A pipette's removable lower module has a housing in two halves that meet on its middle plane and are opened for greasing twice a year; this is the front half, with heights from its lower edge, sideways positions from the centreline and depths from the middle plane. It holds a cylinder block, 74 × 11 mm and open to below, by 2.6 mm thick end fins that reach 42 mm to each side at heights 12 to 36.1, both measured at 36.1 and narrowing downward by 0.5° a side, the block to 73.4 × 10.4 mm at the lower edge; the block's pistons have 3.8 mm heads that rise to 68.9, the outer ones at 22.5 and 31.5 to each side; the housing's roof is gripped by a neck with a 17.6 × 12.4 mm waist between shoulders at 70.8 and 72.5; and a tip ejector slides down 6 mm inside it, with a web 72 mm wide at depths 5.9 to 7.9 that reaches out to −42.1 at heights 54 to 62.5, a tab leaving on the left at heights 55 to 59 and down to a depth of 6.2, and a 3.8 mm spring standing at −40.2 on height 41. Picking up tips sends 60 N from neck to fins through both halves, the fingers squeeze the tab with 40 N toward a fixed hold that the halves share, 70 % ethanol is used for wiping, and 3,000 are made a year.

The half is an ABS injection moulding with 1.8 mm walls. Openings for neck, block and ejector tab lie on the seam, and their edges lean 3°, so core and cavity shut on each other and no slide is needed.

The 60 N is shared by two fins and two halves, 15 N at each place. A 1.8 mm rib above the fin, held only at the cover's floor, would see 15 × 7.5 / (5.2 × 1.8² / 6) = 40 MPa, about the strength of ABS. It therefore also joins the side wall and has a buttress above it. A thin crush rib below the fin takes up its play.

The fixed hold is a solid tab, 9.4 mm long and 3.9 mm high at its root. Its 20 N share gives 6 × 20 × 9.4 / (6.5 × 3.9²) = 11 MPa. The slot above it ends where the ejector has moved 6 mm, and a pocket keeps the spring upright.

Four bosses take 2.2 mm screws. Spigots on the upper two line up the halves.

The part in FreeCAD (millimetres):

```python
"""Front cover."""

import FreeCAD as App
import Part
from FreeCAD import Vector
from math import radians, tan

CHANNELS, PITCH = 8, 9
CHANNEL_X = [(i - (CHANNELS - 1) / 2) * PITCH for i in range(CHANNELS)]
WALL, RIB, CRUSH_RIB, EDGE_R, PLAY = 1.8, 1.2, 0.6, 1.5, 0.2
DRAFT, OUTER_DRAFT = 0.5, 1
SHUT_OFF = 3  # degrees, on the edges of openings in a seam, where core and cavity shut on each other
BOSS_D = 5.4
SPIGOT_D, SPIGOT_H = 3.5, 1
COVER_X = 44.2
COVER_Y = 10
COVER_H = 72.6
COVER_EDGE_H = 69.6
COVER_FLOOR = COVER_Y - WALL
SPINE_X, SPINE_Y = 10.4, 11.5
COVER_SCREWS = [(x, z) for z in (65.7, 4.1) for x in (-40.1, 40.1)]  # the first two register the halves
NECK = (17.6, 9.2)
WAIST_Y = 12.4
NECK_END = 69.2
BLOCK_D = 11
BLOCK_TOP = 36.1
FIN_X, FIN_Y, FIN_END = 42, 1.3, 12
TAB_Y = 6.5
TAB_Z = (55, 59)
EJECT = 6
WEB_X = 36
TAB_STEM, EJECT_SPRING_X, EJECT_SEAT = 6.2, -40.2, 41
EJECTOR_SPRING = (0.4, 3.8, 11, 17.5, TAB_Z[0] - EJECT_SEAT)


def outline(corners, z=0, inset=0):
    """A closed wire at height z through counterclockwise corners (u, v) or (u, v, radius), drawn in by inset."""
    points = [Vector(c[0], c[1], z) for c in corners]
    count = len(points)
    turns = []
    for i, corner in enumerate(corners):
        a = (points[i] - points[i - 1]).normalize()
        b = (points[(i + 1) % count] - points[i]).normalize()
        inward = Vector(-a.y - b.y, a.x + b.x, 0) * (1 / (1 + a.dot(b)))
        p = points[i] + inward * inset
        radius = corner[2] - inset if len(corner) == 3 else 0
        trim = radius * tan(a.getAngle(b) / 2)
        middle = p + inward * (radius - radius / inward.Length)
        turns.append((p - a * trim, middle, p + b * trim))
    edges = []
    for i, (start, middle, end) in enumerate(turns):
        if len(corners[i]) == 3:
            edges.append(Part.Arc(start, middle, end).toShape())
        edges.append(Part.LineSegment(end, turns[(i + 1) % count][0]).toShape())
    return Part.Wire(edges)


def mirrored(corners):
    return [*corners, *[(-u, *rest) for u, *rest in reversed(corners)]]


def drafted(corners, depth, angle=DRAFT, blend=0):
    """A solid from the parting to y = -depth, narrowing by the draft; blend rounds the far edges."""
    far = outline(corners, depth, depth * tan(radians(angle)))
    solid = Part.makeLoft([outline(corners), far], True, True)
    if blend:
        solid = solid.makeFillet(blend, [e for e in solid.Edges if e.BoundBox.ZMin > depth - 0.01])
    return solid.rotated(Vector(0, 0, 0), Vector(1, 0, 0), 90)


def block(x0, x1, z0, z1, start, end, angle=DRAFT):
    """A drafted rib or pocket along y."""
    x0, x1 = sorted((x0, x1))
    t = abs(end - start) * tan(radians(angle))
    root = (start, x0, x1, z0, z1)
    tip = (end, x0 + t, x1 - t, z0 + t, z1 - t)
    (ya, xa0, xa1, za0, za1), (yb, xb0, xb1, zb0, zb1) = sorted((root, tip))
    return Part.makeWedge(xa0, ya, za0, zb0, xb0, xa1, yb, za1, zb1, xb1)


def boss(x, z, d, start, end):
    """A drafted post or hole along y."""
    length = abs(end - start)
    return Part.makeCone(d / 2, d / 2 - length * tan(radians(DRAFT)), length,
                         Vector(x, start, z), Vector(0, end - start, 0))


def oblong(x0, x1, width, z0, z1):
    """An upright prism with round ends."""
    r = width / 2
    wire = Part.Wire([
        Part.LineSegment(Vector(x0 + r, -r, z0), Vector(x1 - r, -r, z0)).toShape(),
        Part.Arc(Vector(x1 - r, -r, z0), Vector(x1, 0, z0), Vector(x1 - r, r, z0)).toShape(),
        Part.LineSegment(Vector(x1 - r, r, z0), Vector(x0 + r, r, z0)).toShape(),
        Part.Arc(Vector(x0 + r, r, z0), Vector(x0, 0, z0), Vector(x0 + r, -r, z0)).toShape(),
    ])
    return Part.Face(wire).extrude(Vector(0, 0, z1 - z0))


def cover_body(inset):
    """The front half's outer form, or with an inset the room inside it."""
    edge = [(COVER_X - inset, inset, 1.8 + inset / 4), (COVER_X - inset, COVER_EDGE_H - inset, 4 - inset), (SPINE_X + 2, COVER_H - inset)]
    profile = mirrored(edge)
    foot = COVER_Y - inset - 0.5
    crown = Part.Arc(Vector(-SPINE_X, -foot, 0), Vector(0, inset - SPINE_Y, 0), Vector(SPINE_X, -foot, 0))
    sides = Part.makePolygon([Vector(SPINE_X, -foot, 0), Vector(SPINE_X, 0, 0), Vector(-SPINE_X, 0, 0), Vector(-SPINE_X, -foot, 0)])
    spine = Part.Face(Part.Wire([crown.toShape(), *sides.Edges])).extrude(Vector(0, 0, COVER_H))
    spine = spine.common(drafted(profile, SPINE_Y + 1, OUTER_DRAFT))

    body = drafted(profile, COVER_Y - inset, OUTER_DRAFT, 0.6 if inset else EDGE_R)
    if not inset:  # a crease on each side of the spine
        crease = mirrored([(SPINE_X, -foot), (SPINE_X + 0.8, -foot - 1)])
        points = [Vector(x, y, 0) for x, y in crease]
        body = body.cut(Part.Face(Part.makePolygon(points + points[:1])).extrude(Vector(0, 0, COVER_H)))
    return body.fuse(spine).removeSplitter()


def cover_blank():
    """The front half as a solid, with the fixed tab."""
    tab = [(RIB - COVER_X, 37.1), (-53.6, 35, 0.8), (-53.6, 33, 0.8), (RIB - COVER_X, 33)]
    return cover_body(0).fuse(drafted(tab, TAB_Y, blend=0.5)).removeSplitter()


def cover_openings():
    """The openings in the module's seam for neck, block and ejector; each stands out past the wall and widens toward the parting."""
    neck, waist, row = NECK[0] / 2 + 0.17, WAIST_Y / 2 + 0.05, CHANNEL_X[-1] + BLOCK_D / 2 - PLAY
    edge = [(-neck, 0), (waist * tan(radians(SHUT_OFF)) - neck, -waist, 4)]
    return [
        Part.Face(outline(mirrored(edge), NECK_END)).extrude(Vector(0, 0, COVER_H + 1 - NECK_END)),
        oblong(-row, row, BLOCK_D - 2 * PLAY, -1, WALL + 1),
        block(-COVER_X - 1, RIB + 1 - COVER_X, TAB_Z[0] - EJECT + 0.06, TAB_Z[1] + PLAY, -(TAB_STEM + PLAY), 0, -SHUT_OFF),
        # guides the ejector's web
        block(-WEB_X - PLAY / 2, WEB_X + PLAY / 2, -1, 3, -COVER_FLOOR, 0, -SHUT_OFF),
    ]


floor, near, far = -COVER_FLOOR, CHANNEL_X[-1] + BLOCK_D / 2 + PLAY, COVER_X - RIB
half = cover_blank().cut(cover_body(WALL))
ribs, pockets = [], []

# Buttressed ribs round the block's fins, a crush rib for their play, room for the outer pistons' heads, and the ejector spring's pocket
for end in (1, -1):
    ribs.append(block(end * near, end * far, FIN_END - WALL, FIN_END - PLAY, floor, 0))
    ribs.append(block(end * (FIN_X - 2), end * (FIN_X - 2 + CRUSH_RIB), FIN_END - 1, FIN_END + 0.1, floor, 0))
    ribs.append(block(end * near, end * far, BLOCK_TOP - 0.07, BLOCK_TOP + WALL, floor, 0))
    ribs.append(block(end * near, end * (near + RIB), BLOCK_TOP + 1, EJECT_SEAT + 1.5, floor, 0))
    pockets.append(block(end * CHANNEL_X[-2], end * (CHANNEL_X[-1] + 2.5), NECK_END - 2, NECK_END, 0, -2.5))
    for z in (FIN_END + 3, BLOCK_TOP - 4):
        ribs.append(block(end * near, end * far, z, z + RIB, floor, -(FIN_Y + 0.1 - (BLOCK_TOP - z) * tan(radians(DRAFT)))))
ribs.append(block(-near, -far, EJECT_SEAT - RIB, EJECT_SEAT + 1.5, floor, 0))
ribs.append(block(-near, -far, EJECT_SEAT + 5.3, EJECT_SEAT + 5.3 + RIB, floor, 0))
pockets.append(Part.makeCylinder(EJECTOR_SPRING[1] / 2 + 0.15, 7, Vector(EJECT_SPRING_X, 0, EJECT_SEAT)))

# Two of the pilot bosses have spigots
for x, z in COVER_SCREWS:
    ribs.append(boss(x, z, BOSS_D, floor, 0))
    if (x, z) in COVER_SCREWS[:2]:
        spigot = boss(x, z, SPIGOT_D, 0, SPIGOT_H)
        ribs.append(spigot.makeFillet(0.3, [e for e in spigot.Edges if e.BoundBox.YMin > SPIGOT_H - 0.01]))
    pockets.append(boss(x, z, 1.75, SPIGOT_H, floor))

half = half.multiFuse(ribs).removeSplitter()
half = half.cut(pockets + cover_openings()).removeSplitter()

result = half
Part.show(result)
```
